The track tensioner of a small robot slides through an open-fronted guide block. This lid closes the block and backs up the two plastic liners that the tensioner runs in.

Datum: the centre of the block's open face, which is 96 × 40 mm. It has six M2.5 threads, at −43, 0 and 43 mm along and 17.5 mm either side. The liners are centred 33 mm either side of the middle. Each must be set from outside by a slotted plug, M16 × 1 and 4 mm thick, and can push outward with about 255 N. On one side of the robot a flat 96 × 42 mm nameplate, 1 mm thick, is taped over the lid.

The idler wheel passes 9.5 mm outside the face. Splashed with mud; ten a year.

The plugs settle the thickness: at 4 mm, the lid holds their full thread. With the nameplate on it, 4.5 mm remains to the idler wheel.

I mill it from 6061 plate, 96 × 42 mm, so that it matches the nameplate and stands 1 mm over the block's long sides. Two M16 × 1 threads lie over the liners, 33 mm from the middle. The liners' push goes through the plugs into the lid, and from there into six screws, two of them at each end, 10 mm beyond the plugs' centres.

The M2.5 screws are countersunk, because the nameplate has to lie flat and the wheel passes close by. Between the plugs there is a shallow panel, 44 × 27 mm and 0.5 mm deep. It has no holes: nothing is fastened there, and on the side without a nameplate a hole through it would let mud in to the tensioner between its liners.

The edges are broken by tumbling before it is anodised.

CAD program (CadQuery, mm):

```python
"""Guide cover."""

import cadquery as cq

CLEAR = {2.5: 2.9, 3: 3.4, 4: 4.5, 5: 5.5, 6: 6.6, 8: 9, 10: 10.5}
FLAT_HEAD = {2.5: (5.6, 1.55, 1.5), 3: (6.72, 1.86, 2)}  # ISO 10642
POCKET_R = 3.5
GUIDE_L = 96
GUIDE_W = 40
GUIDE_COVER_T = 4
LINER_AT = 33
PLUG_D = 16
GUIDE_COVER_SCREWS = [(x, y) for x in (-43, 0, 43) for y in (-17.5, 17.5)]
GUIDE_PANEL = (44, 27, 0.5)  # closed, to keep mud from the tensioner

panel = cq.Sketch().rect(*GUIDE_PANEL[:2]).vertices().fillet(POCKET_R)

cover = (
    cq.Workplane("XY")
    .box(GUIDE_L, GUIDE_W + 2, GUIDE_COVER_T, centered=(True, True, False))
    .faces(">Z")
    .workplane(origin=(0, 0, GUIDE_COVER_T))
    .placeSketch(panel)
    .cutBlind(-GUIDE_PANEL[2])
    .pushPoints(GUIDE_COVER_SCREWS)
    .cskHole(CLEAR[2.5], FLAT_HEAD[2.5][0], 90)
    .pushPoints([(s * LINER_AT, 0) for s in (-1, 1)])
    .hole(PLUG_D)
)

result = cover
```
